In a small servo's gearbox this pinion drives the output gear and turns on a fixed 2 mm m6 pin, between thrust faces 9.6 mm apart. Measured up from the lower face, the output gear (45 teeth, module 0.4, shift −0.45, centre distance 11.2 mm) lies from 0.3 to 4.6 mm; a 2.3 mm wide wheel, to be pressed on, must sit between 4.7 and 7.5 mm. From 7.5 to 9.3 mm another wheel's teeth pass 1.9 mm from the axis. It carries 0.75 N·m at stall and runs at 184 rpm in grease, and its play on the pin shows directly as free play at the output. The maker needs 25,000 a year and cannot grind a bore this small.

The ratio at 11.2 mm wants few teeth, so I take 11, with a shift of +0.45 to avoid undercut. The root is then 3.76 mm, which leaves 0.87 mm of steel round the bore. The teeth are 4.7 mm long and cover the 4.3 mm gear to within 0.1 mm, wherever the pinion floats.

The same teeth run on under the wheel, turned down to 4.7 mm across. A matching toothed hole grips them there, so no key is needed. Beyond the seat the body drops to a 3.5 mm collar, which passes the next wheel's teeth with little to spare and reaches the upper thrust face. The overall length of 9.35 mm leaves 0.25 mm of end play.

It is turned and hobbed from 16MnCr5, then case-hardened for the tooth load. The bore is 2.02 mm, +0.017/0, kept close for the sake of free play. Hardening will move it, so it needs lapping outside or a trial on a pin.

CAD program (build123d, mm):

```python
"""Final pinion."""

import math
from functools import cache
from build123d import *

LEAD_IN = 0.3
CEILING_Z = 11.7  # the front cover's bosses for the gear pins; this level and WELL_Z count from the case's zero, not from the lower thrust face
WELL_Z = 1.5  # gear deck under the output gear
STAGES = [
    (0.3, 9, 33, 0.45),  # 0.3 is the finest hob
    (0.3, 10, 46, 0.4),
    (0.3, 10, 50, 0.4),
    (0.4, 11, 45, 0.45),
]
PINIONS = [(m, pinion, shift) for m, pinion, wheel, shift in STAGES]
PRESSURE_ANGLE = 20
ROOT_ROUND = 0.33  # in modules
BACKLASH = 0.008  # off each tooth; 0.14 degrees at the output, and 0.33 with the play on the pins
WHEEL_WIDTHS = [1.2, 1.5, 2.3, 4.3]
SEAT_TAPER = 0.15
FINAL_PIN = {"d": 2, "length": 14, "play": 0.02, "deck_z": WELL_Z, "foot_z": -0.9, "hole_z": -1.4}  # at stall 260 N at the deck, 170 N at the cover, and 83 MPa of shear
THRUST_H = 0.3
END_PLAY = 0.25  # twice what its sizes can stray together
COLLAR_L, BORE_MOUTH = 0.15, 0.1
FINAL_PINION = {"gear": PINIONS[3], "pin": FINAL_PIN, "teeth_l": 4.7, "seat_d": 4.7, "seat_l": WHEEL_WIDTHS[2], "collar_d": 3.5}
HUB_D = 6.6
UP = (Align.CENTER, Align.CENTER, Align.MIN)


def polar(radius, degrees, about=(0, 0)):
    return about[0] + radius * math.cos(math.radians(degrees)), about[1] + radius * math.sin(math.radians(degrees))


def tip_d(gear):
    module, teeth, shift = gear
    return module * (teeth + 2 + 2 * shift)


def root_d(gear):
    module, teeth, shift = gear
    return module * (teeth - 2.5 + 2 * shift)


def flank(gear, inner_d, outer_d, thinner):
    """Radius and half the tooth's angle along one involute flank, which is radial inside the base circle."""
    module, teeth, shift = gear
    pressure = math.radians(PRESSURE_ANGLE)
    base = module * teeth / 2 * math.cos(pressure)
    at_base = (math.pi / 2 + 2 * shift * math.tan(pressure) - thinner / module) / teeth + math.tan(pressure) - pressure
    first, last = (math.sqrt(max((d / 2 / base) ** 2 - 1, 0)) for d in (inner_d, outer_d))
    rolls = [first + (last - first) * k / 4 for k in range(5)]
    involute = [(base * math.hypot(1, roll), math.degrees(at_base - roll + math.atan(roll))) for roll in rolls]
    return ([(inner_d / 2, math.degrees(at_base))] if inner_d / 2 < base else []) + involute


@cache
def toothed(gear, inner_d=None, outer_d=None, thinner=BACKLASH):
    """The outline of a spur gear with round roots, a tooth on +X."""
    module, teeth, _ = gear
    root = inner_d or root_d(gear)
    side = flank(gear, root + 2 * ROOT_ROUND * module, outer_d or tip_d(gear), thinner)
    (foot_r, foot), (tip, land), pitch = side[0], side[-1], 360 / teeth
    with BuildLine() as tooth:
        for hand in (-1, 1):
            points = [polar(r, hand * half) for r, half in side]
            Spline(points[-5:])
            if len(points) > 5:
                Line(points[:2])
        CenterArc((0, 0), tip, -land, 2 * land)
        ThreePointArc(polar(foot_r, foot), polar(root / 2, pitch / 2), polar(foot_r, pitch - foot))
    with BuildSketch() as outline:
        make_face([edge.rotate(Axis.Z, k * pitch) for k in range(teeth) for edge in tooth.edges()])
    return outline.sketch


def pinion_length(pinion):
    return CEILING_Z - pinion["pin"]["deck_z"] - 2 * THRUST_H - END_PLAY


def prism(outline, start, end, edge=0):
    """An outline extruded between two levels, its far rim broken."""
    with BuildPart() as block:
        extrude(Plane.XY.offset(start) * outline, end - start, dir=(0, 0, 1))
        if edge:
            chamfer(block.edges().group_by(Axis.Z)[-1 if end > start else 0], edge)
    return block.part


def turned(profile):
    """A solid of revolution about Z from (diameter, z) corners."""
    with BuildPart() as solid:
        with BuildSketch(Plane.XZ):
            Polygon(*[(d / 2, z) for d, z in profile], align=None)
        revolve(axis=Axis.Z)
    return solid.part


def bore(d, mouth, end, lead_in=0):
    """A flat-bottomed hole from its mouth to its end, with a lead-in."""
    inward = math.copysign(lead_in, end - mouth)
    rim = [(d + 2 * lead_in, mouth)] if lead_in else []
    return turned([(0, mouth), *rim, (d, mouth + inward), (d, end), (0, end)])


def cut(tool, places=((0, 0),)):
    with Locations(*places):
        add(tool, mode=Mode.SUBTRACT)


def pinion_profile(pinion, stock=0):
    """A pinion as turned, from the collar by its teeth, at z = 0, to the collar by its wheel seat."""
    collar, seat, tip = pinion["collar_d"], pinion["seat_d"] + stock, tip_d(pinion["gear"])
    step = COLLAR_L + pinion["teeth_l"]
    end = step + pinion["seat_l"]
    lower = [(collar, 0), (collar, COLLAR_L), (tip, COLLAR_L)]
    wheel_seat = [(tip, step), (seat, step), (seat, end - LEAD_IN), (seat - 2 * SEAT_TAPER, end)]
    return lower, wheel_seat, [(collar, end), (collar, pinion_length(pinion))]


pinion = FINAL_PINION

_, wheel_seat, _ = pinion_profile(pinion)
step, end, length = wheel_seat[0][1], wheel_seat[-1][1], pinion_length(pinion)
with BuildPart() as gear:
    add(prism(toothed(pinion["gear"]), COLLAR_L, end))
    cut(turned([*wheel_seat[1:], (HUB_D, end), (HUB_D, step)]))  # the wheel's seat, its shoulder and its lead-in
    Cylinder(pinion["collar_d"] / 2, length, align=UP)
    for mouth in (0, length):
        cut(bore(pinion["pin"]["d"] + pinion["pin"]["play"], mouth, length / 2, BORE_MOUTH))

result = gear.part
```
